Background: four of these hold two horizontal decks apart in the base of a desktop robot arm, with a belt drive running between them.

Requirements:
- Gap between the decks: 16 mm, the same at all four.
- Each deck has a 3.4 mm hole on the post's axis for an M3 screw, one from above and one from below.
- The upper deck's edge comes within 4.2 mm of the axis; the post should not show beyond it.
- The arm's tilting moment pulls or pushes each post with up to 120 N.
- 1,200 a year.

A load of 120 N is nothing for a metal post; over the 31 mm² left round an M3 thread it is a little under 4 MPa. The diameter is set by the screws instead. At 7 mm there is 2 mm of wall round the thread and a flat ring for the deck to sit on, and the post stays 0.7 mm inside the deck's edge.

I turn it from 8 mm 6061 bar, with the 16 mm length held in the lathe since all four must match. Each end is drilled 8.5 mm deep and tapped M3 for 7.5 mm. The two drillings meet in the middle, so chips and tapping oil can be blown out. Both rims have a 0.3 mm chamfer, so no burr lifts a deck.

The model, in OpenSCAD:

```openscad
// Deck post.

$fn = 96;

PITCH = 0.5;  // M3
LEAD_IN = 0.3;
POST_D = 7;
POST_THREAD = 7.5;
POST_DRILLED = 8.5;
POST_H = 16;

eps = 0.01;

// Cylinder standing on z = 0, both rims chamfered by c.
module chamfered_cylinder(d, h, c) {
    rotate_extrude()
        polygon([
            [0, 0],
            [d / 2 - c, 0],
            [d / 2, c],
            [d / 2, h - c],
            [d / 2 - c, h],
            [0, h]
        ]);
}

// Plain hole from z = 0 up along z.
module drill(d, depth) {
    translate([0, 0, -eps])
        cylinder(d = d, h = depth + eps);
}

module threaded_end() {
    drill(3, POST_THREAD);
    drill(3 - PITCH, POST_DRILLED);
}

difference() {
    chamfered_cylinder(POST_D, POST_H, LEAD_IN);
    threaded_end();
    translate([0, 0, POST_H])
        mirror([0, 0, 1])
            threaded_end();
}
```
